This piston drives a small gripper from a 16 mm bore at up to 8 bar, moving 4.65 mm between a plug and the bore's roof, which are 14.05 mm apart, with a rubber ring standing 0.7 mm proud at each end. It carries an O-ring of 13 × 1.5 mm, a split acetal ring of 16 × 14 × 2 mm, a switch magnet of 12 × 6 × 3 mm under a 1.5 mm thick rubber ring, and a rod with a 5.46 mm end, held by an M3 screw from below, whose 1.65 mm high head dips into a pocket in the plug, 6.5 mm wide and 1.6 mm deep, and sealed by an O-ring of 5.5 × 1 mm. Air enters through 1.5 mm holes in the bore wall near both ends of the stroke and must start it at 1.5 bar; 2,000 a year.

What is left of 14.05 mm after the stroke and both rubber rings is 8 mm, and everything but the screw's head must nest in that. The piston is turned from 6061-T6; it is light and leaves the magnet's field alone. At 15.7 mm it stays 0.15 mm off the bore, so only seal and acetal ring touch. The seal's 13.4 mm groove squeezes its cord by 13%, gently enough for 1.5 bar. From above, a 12.2 mm pocket takes the magnet, with 0.8 mm left to centre the rubber ring. Below it come a 7 mm gland for the rod's O-ring, which stops air leaking along the screw, and a 5.5 mm pilot. A 1.5 mm web takes the screw. Outer grooves and pilot are cut in one chucking, to run true. Chamfers of 0.6 mm keep the air holes open at the ends of the stroke.

The model, in build123d:

```python
"""Piston."""

from build123d import *

LEAD = 0.3  # lead-in chamfer
EDGE = 0.2  # broken edge
SEAL_GROOVE_W = 2
RECESS_D, RECESS_DEPTH = 12.2, 0.8  # centres a bumper
PISTON_D, PISTON_H = 15.7, 8  # only its seal and wear ring touch the bore
PISTON_GROOVE_D = 13.4
PISTON_GROOVE_Z = 1.7
PISTON_CHAMFER = 0.6  # keeps the passages open at the ends of the stroke
WEAR_HOLE = 14
WEAR_GROOVE_W, WEAR_GROOVE_Z = 2.1, 4.5
PISTON_SCREW_HOLE = 3.4
PISTON_WEB = 1.5
MAGNET_T = 3
PILOT_D = 5.5  # centres the piston on the rod
STUB_GLAND_D = 7
STUB_GLAND_W = 1.3
MAGNET_Z = PISTON_H - RECESS_DEPTH - MAGNET_T  # in the piston
STUB_GLAND_Z = MAGNET_Z - STUB_GLAND_W  # in the piston


def piston_hollow():
    """The (radius, z) corners of the magnet's pocket, the gland under it and the rod's pilot, from the top down."""
    recess, gland, pilot = RECESS_D / 2, STUB_GLAND_D / 2, PILOT_D / 2
    return [(recess + LEAD, PISTON_H), (recess, PISTON_H - LEAD), (recess, MAGNET_Z), (gland + EDGE, MAGNET_Z), (gland, MAGNET_Z - EDGE),
            (gland, STUB_GLAND_Z), (pilot + EDGE / 2, STUB_GLAND_Z), (pilot, STUB_GLAND_Z - EDGE / 2), (pilot, PISTON_WEB)]


outer, groove, wear, hole = PISTON_D / 2, PISTON_GROOVE_D / 2, WEAR_HOLE / 2, PISTON_SCREW_HOLE / 2
groove_top, wear_top = PISTON_GROOVE_Z + SEAL_GROOVE_W, WEAR_GROOVE_Z + WEAR_GROOVE_W
with BuildPart() as piston:
    with BuildSketch(Plane.XZ):
        Polygon((hole, 0), (outer - PISTON_CHAMFER, 0), (outer, PISTON_CHAMFER),
                (outer, PISTON_GROOVE_Z), (groove, PISTON_GROOVE_Z), (groove, groove_top), (outer, groove_top),
                (outer, WEAR_GROOVE_Z), (wear, WEAR_GROOVE_Z), (wear, wear_top), (outer, wear_top),
                (outer, PISTON_H - PISTON_CHAMFER), (outer - PISTON_CHAMFER, PISTON_H), *piston_hollow(), (hole, PISTON_WEB), align=None)
    revolve(axis=Axis.Z)

result = piston.part
```
